A servo motor turns a robot's waist through one pair of spur gears. This is the small gear, on the motor's shaft. Heights count from the motor's face.

- Wheel: module 1.5, 70 teeth, 20°, lying between 12 and 26 mm; centre distance 69 mm.
- Shaft: 16 mm, ending at 26 mm, with a 5 mm key that stands 2 mm proud.
- The motor's pilot and shaft seal rise to 3 mm.
- Motor and gear go in together, the gear through a 46 mm hole.
- Peak torque 5.3 N m, both ways, at up to 4,500 rpm, in grease.
- It must not creep along the shaft, and play must stay small.
- 600 a year.

At 69 mm centres with a 70-tooth wheel of module 1.5, the gear must have 22 teeth: 33 mm pitch circle, 36 mm over the tips, so it passes the 46 mm hole.

The tooth force is 5.3 N m / 16.5 mm = 320 N. Over 14 mm of width the root stress is about 320 / (14 × 1.5 × 0.33) = 46 MPa, low for 42CrMo4. I take that steel as quenched and tempered bar, so nothing is hardened after cutting and the teeth don't distort. The blank is turned and then hobbed on its bore, which keeps the teeth true to the shaft.

Between root circle and keyway 4.3 mm of steel remain. A hub 28 mm across and 8 mm long sits below the teeth, 1 mm clear of the motor's pilot. It is smaller than the 29.25 mm root circle, so the hob runs out freely. An M4 set screw in it presses on the key and stops creep. The teeth are thinned by 0.06 mm for play.

The model, in CadQuery:

```python
"""Pinion: z = 0 on the underside of the teeth, 12 mm above the motor's face."""

import math
import cadquery as cq

MOTOR_SHAFT = 16
KEYS = {8: (3, 1.2), 11: (4, 1.5), 14: (5, 2), 16: (5, 2)}  # DIN 6885: width, and height above the shaft
GEAR_MODULE = 1.5
PINION_TEETH = 22
GEAR_WIDTH = 14
BACKLASH = 0.06
PINION_HUB = 8
HUB_DIAMETER = 28


def polar(r, angle):
    return (r * math.cos(math.radians(angle)), r * math.sin(math.radians(angle)))


LEAD = 0.5  # lead-in chamfer


def gear_outline(teeth):
    """Involute teeth of 20 degrees, the first on +X."""
    pitch = GEAR_MODULE * teeth / 2
    base, tip, root = pitch * math.cos(math.radians(20)), pitch + GEAR_MODULE, pitch - 1.25 * GEAR_MODULE

    def roll(r):
        a = math.acos(min(base / r, 1))
        return math.degrees(math.tan(a) - a)

    def half(r):
        return 90 / teeth - math.degrees(BACKLASH / 2 / pitch) + roll(pitch) - roll(r)

    wire = cq.Workplane("XY")
    for k in range(teeth):
        middle = 360 * k / teeth
        rise, fall = ([polar(r, middle + side * half(r)) for r in (root, pitch, tip)] for side in (-1, 1))
        wire = wire.lineTo(*rise[0]) if k else wire.moveTo(*rise[0])
        wire = wire.threePointArc(rise[1], rise[2]).lineTo(*fall[2]).threePointArc(fall[1], fall[0])
    return wire.close()


bore_r = MOTOR_SHAFT / 2
hub_r = HUB_DIAMETER / 2
key_width, key_height = KEYS[MOTOR_SHAFT]

teeth = gear_outline(PINION_TEETH).circle(bore_r).extrude(GEAR_WIDTH)

hub = (
    cq.Workplane("XZ")
    .polyline([
        (bore_r, -PINION_HUB + LEAD),
        (bore_r + LEAD, -PINION_HUB),
        (hub_r - LEAD, -PINION_HUB),
        (hub_r, -PINION_HUB + LEAD),
        (hub_r, 0),
        (bore_r, 0),
    ])
    .close()
    .revolve(360, (0, 0), (0, 1))
)

# DIN 6885 keyway toward +X
keyway = cq.Workplane("XY", origin=(0, 0, -PINION_HUB)).box(
    bore_r + key_height + 0.3, key_width, PINION_HUB + GEAR_WIDTH, centered=(False, True, False)
)

# M4 set screw, through the hub into the keyway
set_screw = cq.Workplane("YZ", origin=(hub_r - 4, 0, -PINION_HUB / 2)).circle(4 / 2).extrude(4 + 1)

result = teeth.union(hub).cut(keyway).cut(set_screw)
```
